Design the threaded stud by which an infant prosthetic hand screws into its wrist unit. Dimensions in mm from the shoulder that faces the wrist unit, z toward the hand.

- Wrist unit: 1/2-20 UNF female, right hand, free to 13 deep. The hand's own face is at z = −0.5.
- O-ring 11 × 2.5 sits under the shoulder.
- Hand frame: flat underside at z = 2.5, with two rails 17.1 apart reaching down to z = 0.5. They pass on the wrist's torque. The soft seat between and below them is 21.4 round, cut off on two sides to the same 17.1.
- Clamping screw from above: M8 × 0.75, tip at z = −4.5, pulling with 1,560 N. Its 90° head starts to widen at z = 1.7.
- Below that tip hangs a cord's crimp, 5.2 across and 4 long, with a 3 tail. Pliers must reach the tail.
- Bending from the hand: 5.6 N·m.
- Gets wet daily; must be replaceable. Yearly need: 300.

The stud carries two threads, one inside the other, so wall thickness decides it. Turned from 6061-T6 bar, both threads are cut in one chucking and stay concentric.

A 21 mm flange, 2.5 mm thick, bears on the frame. Two flats milled 17 mm apart slide between the rails with 0.1 mm of play and take the torque, which spares the small thread. Each flat has a 0.3 mm lead-in.

Below the shoulder the stud is relieved to 11 mm for the O-ring. With the 8 mm thread inside, the wall there is 1.5 mm: 5,600 N·mm / 94 mm³ = 60 MPa in bending, well within the alloy's strength.

The stud ends at z = −10. Its lower 5.5 mm is bored to 8.5 mm, a well that hides the crimp and leaves room round the cord's tail. At the top an 8.2 mm recess clears the run-out of the screw's thread, and a countersink clears its head.

The model, in CadQuery:

```python
"""Wrist stud. The flange's underside is z = 0."""

import math
import cadquery as cq

STUD_D, STUD_PITCH = 12.7, 1.27
STUD_OUT = 9.5
THREAD_DEEP, THREAD_ROOT = 0.8, 0.25  # the pitch diameter, 11.77, is that of class 2A
STUD_CHAMFER = 0.9
FLANGE_D, FLANGE_T = 21, 2.5
FLANGE_AF = 17  # two flats lie between the frame's rails and carry the wrist's torque both ways
FLANGE_SINK = 0.5
RING_BORE, RING_CORD = 11, 2.5  # the O-ring lies in the thread's relief and rubs on the wrist unit
WELL_D, WELL_DEEP = 8.5, 5.5  # room for the cord's crimp, and for pliers on the cord's tail
RECESS_D, RECESS_DEEP = 8.2, 2.2  # clears the run-out of the clamping screw's thread
EDGE = 0.3
FITTING_D = 8  # the clamping screw
CORE_HOLE = 10.2  # in the frame's underside, round the screw's head
STUD_END = -FLANGE_SINK - STUD_OUT  # from the flange's underside


def thread_turn():
    """One turn of the stud's 60 degree groove."""
    root, out = STUD_D / 2 - THREAD_DEEP, STUD_D / 2 + 0.05
    wide = THREAD_ROOT / 2 + (out - root) * math.tan(math.radians(30))
    helix = cq.Wire.makeHelix(STUD_PITCH, STUD_PITCH, STUD_D / 2)
    return (
        cq.Workplane("XZ")
        .polyline([(root, -THREAD_ROOT / 2), (out, -wide), (out, wide), (root, THREAD_ROOT / 2)])
        .close()
        .sweep(helix, isFrenet=True)
    )


groove = thread_turn()

flank = (STUD_D - RING_BORE) / 2
well, recess, sink = STUD_END + WELL_DEEP, FLANGE_T - RECESS_DEEP, (CORE_HOLE - RECESS_D) / 2  # the countersink clears the clamping screw's head
half = [
    (WELL_D / 2, STUD_END + EDGE),
    (WELL_D / 2 + EDGE, STUD_END),
    (STUD_D / 2 - STUD_CHAMFER, STUD_END),
    (STUD_D / 2, STUD_END + STUD_CHAMFER),
    (STUD_D / 2, -RING_CORD - flank),
    (RING_BORE / 2, -RING_CORD),
    (RING_BORE / 2, 0),
    (FLANGE_D / 2 - EDGE, 0),
    (FLANGE_D / 2, EDGE),
    (FLANGE_D / 2, FLANGE_T - EDGE),
    (FLANGE_D / 2 - EDGE, FLANGE_T),
    (CORE_HOLE / 2, FLANGE_T),
    (RECESS_D / 2, FLANGE_T - sink),
    (RECESS_D / 2, recess),
    (FITTING_D / 2, recess),
    (FITTING_D / 2, well),
    (WELL_D / 2, well),
]
stud = cq.Workplane("XZ").polyline(half).close().revolve(360, (0, 0, 0), (0, 1, 0))

# the flats, with a lead-in
flat = FLANGE_AF / 2
side = (
    cq.Workplane("XZ")
    .polyline([(flat, 0), (FLANGE_D, 0), (FLANGE_D, FLANGE_T), (flat - EDGE, FLANGE_T), (flat, FLANGE_T - EDGE)])
    .close()
    .extrude(FLANGE_D, both=True)
)
stud = stud.cut(side).cut(side.mirror("YZ"))

for k in range(-1, int((-STUD_END - RING_CORD) / STUD_PITCH) + 1):
    stud = stud.cut(groove.translate((0, 0, STUD_END + k * STUD_PITCH)))

result = stud
```
